- Top plate of a cargo drone's battery carrier: frames two packs, anchors their hold-down bar, and takes small kit tied on with 25 and 50 mm straps.
- Datum: aircraft centre; x right as seen from the nose, y aft.
- A plastic rim passes down through it: x ±117, y -104 to 184, corner radius 10.5. Its M3 screws: (±40,-112), (±40,192).
- Supports below: cross frames, M4 at (±126,-40), (±200,-40), (±126,105); posts, M4 at (±63,-113), (±63,193). The frames' arms are 8 mm thick and lie against the plate's underside along y -40 and y 105, from x ±119 outward.
- Two pillars with 6 mm M4 studs, at (0,-113) and (0,193), hold 10.8 kg of batteries down over bumps. The packs' weight rests elsewhere.
- One cable with its plug climbs through on each side at (±180,48), in a 12 mm grommet.
- Hangers leave 450 mm of width.
- Outdoors. 60 a year.

Supports lie close under this plate and the packs' weight goes elsewhere, so a flat 4 mm sheet of 6061 will do. It is laser-cut, then tapped. The thickness is set by the threads: it gives an M4 pillar stud 4 mm of engagement.

The window is 0.4 mm larger all round than the rim that passes through it. In front and behind, a strip about 20 mm wide remains for posts, pillars and rim screws.

The wings reach 446 mm, just inside the hangers, and are rounded off toward the corners to save mass. They carry pairs of slots 62 × 5 mm for the wide straps, single slots 30 × 5 mm for the narrow ones, and 6 mm holes for accessories. The two 12 mm holes are for the cables' grommets.

The front pairs of wide slots are centred at y -77, so that they end 2 mm ahead of the cross frame at y -40 and their whole length is open. 15 mm farther aft, the frame would block them from y -44 to -36, and leave 49 mm for a strap of 50.

It is anodised for outdoor use.

CAD program (CadQuery, mm):

```python
"""Tray."""

import cadquery as cq

TRAY_T = 4
TRAY_OUTLINE = [(125, -125), (160, -118), (198, -92), (218, -58), (223, -25), (223, 25), (218, 58), (198, 92), (160, 118), (132, 140), (126, 206)]
TRAY_POSTS = [(x, y) for x in (-63, 63) for y in (-113, 193)]
FRAME_Y = (-40, 105)
FRAME_TRAY_X = (126, 200)
PACK_W = 110
PACK_Y = (-100, 180)
PACK_CORNER = 8
PACK_PLAY, DIVIDER_T = 1.5, 3                # on each side of a pack
PACK_X = DIVIDER_T / 2 + PACK_PLAY + PACK_W / 2
BAY_WALL = 2.5
BAY_LIP = 2
BAY_LUG, BAY_LUG_X = (20, 12, 3), 40         # width, reach and floor of the rim's four lugs
KEEPER_SCREWS = (-113, 193)
ACCESSORY_D, TRAY_LEAD, TRAY_LEAD_D = 6, (180, 48), 12   # a lead and its plug climb through one wider hole on each side
SHORT_SLOTS = [(163, -72), (163, 8)]
CLEAR = {3: 3.4, 4: 4.5, 5: 5.5, 6: 6.6}


def mirrored(half):
    return half + [(-x, y) for x, y in half[::-1]]


TRAY_SCREWS = mirrored([(x, FRAME_Y[0]) for x in FRAME_TRAY_X] + [(FRAME_TRAY_X[0], FRAME_Y[1])])
BAY_LUGS = [(s * BAY_LUG_X, y + t * (PACK_PLAY + BAY_WALL + BAY_LIP + BAY_LUG[1] / 2)) for s in (-1, 1) for y, t in zip(PACK_Y, (-1, 1))]


def bay(beyond):
    """The outline of both packs and their play, grown by so much."""
    grow = PACK_PLAY + beyond
    x = PACK_X + PACK_W / 2 + grow
    return (
        cq.Workplane("XY")
        .center(0, sum(PACK_Y) / 2)
        .rect(2 * x, PACK_Y[1] - PACK_Y[0] + 2 * grow)
        .extrude(TRAY_T)
        .edges("|Z")
        .fillet(PACK_CORNER + beyond)
    )


result = (
    cq.Workplane("XY")
    .polyline(mirrored(TRAY_OUTLINE))
    .close()
    .extrude(TRAY_T)
    .edges("|Z")
    .fillet(10)
    .cut(bay(BAY_WALL + 0.4))
)

result = (
    result
    .pushPoints(TRAY_POSTS + TRAY_SCREWS)
    .circle(CLEAR[4] / 2)
    .cutBlind(TRAY_T)
    # strap slots, clear of the cross frames
    .pushPoints([(s * x, y) for s in (-1, 1) for x in (136, 150) for y in (-77, 30)])
    .slot2D(62, 5, 90)
    .cutBlind(TRAY_T)
    .pushPoints(mirrored(SHORT_SLOTS))
    .slot2D(30, 5, 90)
    .cutBlind(TRAY_T)
    # accessory holes
    .pushPoints([(s * TRAY_LEAD[0], y) for s in (-1, 1) for y in (-72, -48, -24, 24, 72)])
    .circle(ACCESSORY_D / 2)
    .cutBlind(TRAY_T)
    .pushPoints(mirrored([TRAY_LEAD]))
    .circle(TRAY_LEAD_D / 2)
    .cutBlind(TRAY_T)
    # tapped holes
    .pushPoints([(0, y) for y in KEEPER_SCREWS])
    .circle(4 / 2)
    .cutBlind(TRAY_T)
    .pushPoints(BAY_LUGS)
    .circle(3 / 2)
    .cutBlind(TRAY_T)
)
```
